Two joints of each robot are turned through a toothed belt, HTD 5M, 12 mm wide, at 1:1 with 32 teeth. This pulley sits on the joint's hollow 35 mm input shaft. Measure outwards from the face of the shaft's bearing, whose inner ring it may touch. A fixed housing, 58 mm across, surrounds that bearing and stands out to 3 mm. The belt runs from 11.5 to 23.5 mm, the shaft ends at 19.5 mm, and a cable grommet begins at 30 mm.

A 2 mm wide key lies in the shaft from 5 to 17 mm, its top at radius 18.3. The pulley must also carry the outer ring of a 30 × 37 × 4 mm bearing, which steadies a cable tube inside the shaft; that tube turns slowly with the joint. Peak torque is 3.3 Nm at 3,000 rpm, in a dry, covered space. Output is 600 pulleys a year.

The peak pull is only 3.3 Nm / 25.5 mm = 130 N, so 6061 serves. The blank is turned, its 32 grooves milled and the keyway broached.

A thin nose, 38 mm across and 4 mm long, touches the bearing's inner ring and keeps the wide rim 1 mm clear of the fixed housing. The 54.4 mm rim guides the belt on the inner side. The outer side has no flange, so the belt slips on from there.

The steady bearing needs room past the shaft's end. Its 36.99 mm seat starts at 20 mm, half a millimetre beyond the shaft, and a circlip closes it at 24 mm. That makes the pulley 2.5 mm longer than the belt's track, 26.5 mm in all. About 3.6 mm of metal remains between tooth grooves and circlip groove. An M4 set screw in the rim presses on the key.

The model, in CadQuery:

```python
"""Large driven pulley. z = 0 is the rim's face beside the teeth, 11 mm out from the bearing's face, and z points back toward the bearing."""

from math import acos, atan2, cos, degrees, hypot, pi, radians, sin, sqrt
import cadquery as cq

BEARING_PRESS = 0.01
STEADY_OUTER, STEADY_W = 37, 4
OVERHANG = 2.5
SHAFT, WIDTH, COLLAR, LAND = 35, 7, 38, -11  # 6807 bearing, HTD 5M
TEETH, PITCH, BELT = 32, 5, 12
PULLEY_HUB, FACE = 7, -29
SET_SCREW, KEY = 4, 2
PITCH_LINE, DEPTH, GROOVE_WIDTH, BLEND = 0.57, 2.15, 3.2, 0.48  # HTD: pitch line above the tips, groove depth, groove width, tip radius
CLIP_GROOVE, CLIP_THICKNESS = 38.2, 1.5  # rings without lugs, type SB: groove, thickness
CLIP_PLAY, CLIP_LAND = 0.1, 0.9  # beside a ring in its groove; between the groove and a pulley's end
PULLEY_RIM = 2.3


def polar(r, angle, at=(0, 0)):
    return at[0] + r * cos(radians(angle)), at[1] + r * sin(radians(angle))


def tangents(circles):
    """An outline is a chain of circles (x, y, r), anticlockwise, r below zero for a hollow. Gives the outward normal's angle on the line that leaves each."""
    return [atan2(b[1] - a[1], b[0] - a[0]) - acos((a[2] - b[2]) / hypot(b[0] - a[0], b[1] - a[1])) for a, b in zip(circles, circles[1:] + circles[:1])]


def arcs_of(circles):
    """Start, middle and end of each arc of an outline."""
    normals, arcs = tangents(circles), []
    for (x, y, r), a, b in zip(circles, normals[-1:] + normals[:-1], normals):
        sweep = (b - a) % (2 * pi) if r > 0 else -((a - b) % (2 * pi))
        arcs.append([polar(r, degrees(a + sweep * f), (x, y)) for f in (0, 0.5, 1)])
    return arcs


def outline(circles):
    """The closed wire of an outline."""
    first, *others = arcs_of(circles)
    wire = cq.Workplane("XY").moveTo(*first[0]).threePointArc(first[1], first[2])
    for start, middle, end in others:
        wire = wire.lineTo(*start).threePointArc(middle, end)
    return wire.close()


tip_d = round(TEETH * PITCH / pi - 2 * PITCH_LINE, 2)
rim = tip_d + 2 * PULLEY_RIM
nose = LAND - WIDTH - FACE - PULLEY_HUB  # reaches the bearing
low = -BELT - 1 - OVERHANG  # where the teeth end
top = PULLEY_HUB + nose
c = 0.3

# The steady bearing's seat and its circlip's groove
tight = STEADY_OUTER - BEARING_PRESS
back = low + CLIP_LAND
steady_z = back + CLIP_PLAY + CLIP_THICKNESS

# Teeth below z = 0, the hub as one rim above it; (diameter, z)
profile = [
    (tip_d - 2 * c, low),
    (tip_d, low + c),
    (tip_d, 0),
    (rim, 0),
    (rim, PULLEY_HUB - c),
    (rim - 2 * c, PULLEY_HUB),
    (COLLAR, PULLEY_HUB),
    (COLLAR, top),
    (SHAFT, top),
    (SHAFT, steady_z + STEADY_W),
    (tight, steady_z + STEADY_W),
    (tight, steady_z),
    (CLIP_GROOVE, steady_z),
    (CLIP_GROOVE, back),
    (tight, back),
    (tight, low + c),
    (tight + 2 * c, low),
]
pulley = (
    cq.Workplane("XZ")
    .polyline([(d / 2, z) for d, z in profile])
    .close()
    .revolve(360, (0, 0, 0), (0, 1, 0))
)

# The circle of a groove's round bottom, and that of the tooth tip beside it
bottom = (tip_d / 2 - DEPTH + GROOVE_WIDTH / 2, 0, GROOVE_WIDTH / 2)
y = GROOVE_WIDTH / 2 + BLEND
x = sqrt((tip_d / 2 - BLEND) ** 2 - y**2)
clear = tip_d / 2 + 0.55
gap = outline([bottom, (x, -y, -BLEND), (clear, -y - 0.3, 0.5), (clear, y + 0.3, 0.5), (x, y, -BLEND)]).extrude(low).val()
gaps = cq.Workplane("XY").polarArray(0, 0, 360, TEETH).eachpoint(lambda loc: gap.moved(loc))
pulley = pulley.cut(gaps)

# The keyway is cut right through the thin nose
keyway = cq.Workplane("XY", origin=(0, 0, low)).box(COLLAR / 2 + 0.4, KEY, top - low, centered=(False, True, False))
set_screw = cq.Workplane("YZ").center(0, PULLEY_HUB / 2).circle(SET_SCREW / 2).extrude(tip_d)

result = pulley.cut(keyway).cut(set_screw)
```
